- Carries the overload clutch in a toy's gearbox: a pinion that turns with the shaft, a gear that can slip, and the spring between gear and shaft.
- Distances run from the floor of the first bearing.
- First bearing: blind, 2.2 mm bore, 0 to 3 mm. Second bearing: the same bore, 19.2 to 21.4 mm, blind at its end.
- Pinion: acetal, 1.95 mm bore, from 3.2 mm; its clutch face must sit at 9.2 mm and stay there.
- Gear: 2.7 mm bore, 10 to 12.5 mm. It must turn and slide on the shaft.
- Spring: 5.6 mm outside, 4.6 mm inside, held 5.6 mm long behind the gear at 3.4 N. This force must not reach the case.
- All three parts are threaded on from the pinion's end.
- 820 rpm running, 20 N mm at most, about 8 N from the pinion's teeth.
- 100,000 a year.

The spring's force is the key point. If it pressed on the case it would rub all the time. The shaft therefore has its own collar, 5.6 mm across and 0.8 mm thick, at 18.1 mm. Gear, spring and collar turn together and the force closes inside the shaft.

From the collar the shaft is 2.5 mm thick under spring and gear, then steps down to 2 mm at 9.2 mm. The pinion is pressed against that step, which sets the spring's length without measuring. A knurl under the pinion cuts into the acetal, so that the shaft turns with it. This grip also holds the pinion against the spring, which pushes it off the step with 3.4 N, and with 4.4 N when the clutch slips and the gear lifts by 0.8 mm. Both ends are 2 mm journals, and the shaft has 0.1 mm of play at each end.

Strength is no problem. The torque goes from gear to pinion through their clutch faces and hardly twists the shaft; even the whole 20 N mm in 2 mm steel would be only 13 MPa in torsion. The teeth's 8 N bends it to about 34 MPa.

Low-carbon steel is cold headed from wire, because the collar is more than twice the shaft's diameter and turning would cut most of the bar away.

The part in build123d (millimetres):

```python
"""Clutch shaft, along z; the first bearing's floor is at z = -1.5. Knurled under the pinion; the knurl isn't drawn."""

from build123d import *

GEAR_PIN_D = 2
CLUTCH_X = 8.5
THIN_GEAR_W = 2.5
GEAR_PIN_X = -1.4
DOG_H = 0.8
CLUTCH_SHAFT_D = 2.5
CLUTCH_COLLAR_X = (16.6, 17.4)
CLUTCH_END_X = 19.8
CLUTCH_SPRING = (0.5, 5.6, CLUTCH_COLLAR_X[0] - CLUTCH_X - THIN_GEAR_W, 8.4)  # wire, outside, fitted, free


def stepped(start, *steps):
    """The outline (radius, z) of a shaft with chamfered ends; each step is its diameter and where it ends."""
    points, z = [], start
    for d, end in steps:
        points, z = points + [(d / 2, z), (d / 2, end)], end
    (first, _), (last, _), edge = points[0], points[-1], 0.3
    return [(0, start), (first - edge, start), (first, start + edge), *points[1:-1], (last, z - edge), (last - edge, z), (0, z)]


def clutch_outline():
    """The pinion is pressed against the first step, which sets the spring's length."""
    return stepped(GEAR_PIN_X, (GEAR_PIN_D, CLUTCH_X - DOG_H), (CLUTCH_SHAFT_D, CLUTCH_COLLAR_X[0]), (CLUTCH_SPRING[1], CLUTCH_COLLAR_X[1]), (GEAR_PIN_D, CLUTCH_END_X))


outline = clutch_outline()

with BuildPart() as shaft:
    with BuildSketch(Plane.XZ):
        Polygon(*outline, align=None)
    revolve(axis=Axis.Z)

result = shaft.part
```
